The latch paddle of a thermal cycler's lid swings through 16 degrees on a pin, and that pin also carries the 130 N with which the latch holds the lid down against the clamped samples. Measured from the middle of the lid, the steel frame holds it in 5.1 mm holes in two cheeks, each from 58 to 60.5 mm out, and the paddle hangs on it by two plastic cheeks with 5.2 mm holes, centred 37.6 mm out. It must not wander sideways, has to slide in from one side and be secured with ordinary hand tools, and lies below an open finger pocket that is wiped with soap or 70% ethanol; 1,500 lids are built a year.

Bending decides whether a pin that fits these holes is strong enough. Each paddle cheek puts 65 N on it, 21.6 mm from the middle of the frame's cheek. On a 5 mm pin that gives 1,400 N mm / 12.3 mm³ = about 115 MPa, which stainless bar carries well. At 4 mm it would be 224 MPa, close to the yield of soft 303.

Fluid can run down from the finger pocket, so plated steel would sooner or later rust where the paddle rubs. Stainless 303 resists this and turns easily.

The pin is plain bar, 127 mm long, with a groove near each end for a 3.2 mm retaining clip. It slides in from either side and the clips push on by hand tool. The grooves begin 0.1 mm outside the frame's cheeks, so the pin hardly moves sideways. They are 3.2 mm across at the bottom, but lie beyond the supports, where nothing bends the pin.

Both ends are alike, with 0.3 mm chamfers, so one turning program serves for both.

The part in FreeCAD (millimetres):

```python
"""Latch pin."""

import FreeCAD as App
import Part
from FreeCAD import Vector

LID_FRAME_X = 58
LID_SHEET = 2.5
PIVOT_D = 5
PIVOT_X = 63.5


def turned(points):
    """A half section (r, z), revolved."""
    wire = Part.makePolygon([Vector(r, 0, z) for r, z in points + points[:1]])
    return Part.Face(wire).revolve(Vector(0, 0, 0), Vector(0, 0, 1), 360)


PIVOT_GROOVE, PIVOT_GROOVE_D, PIVOT_GROOVE_W = LID_FRAME_X + LID_SHEET + 0.1, 3.2, 0.7  # DIN 6799 size 3.2

r, groove, beyond = PIVOT_D / 2, PIVOT_GROOVE_D / 2, PIVOT_GROOVE + PIVOT_GROOVE_W
half = [(r, PIVOT_GROOVE), (groove, PIVOT_GROOVE), (groove, beyond), (r, beyond), (r, PIVOT_X - 0.3), (r - 0.3, PIVOT_X), (0, PIVOT_X)]

result = turned([(r, -z) for r, z in half[::-1]] + half)
Part.show(result)
```
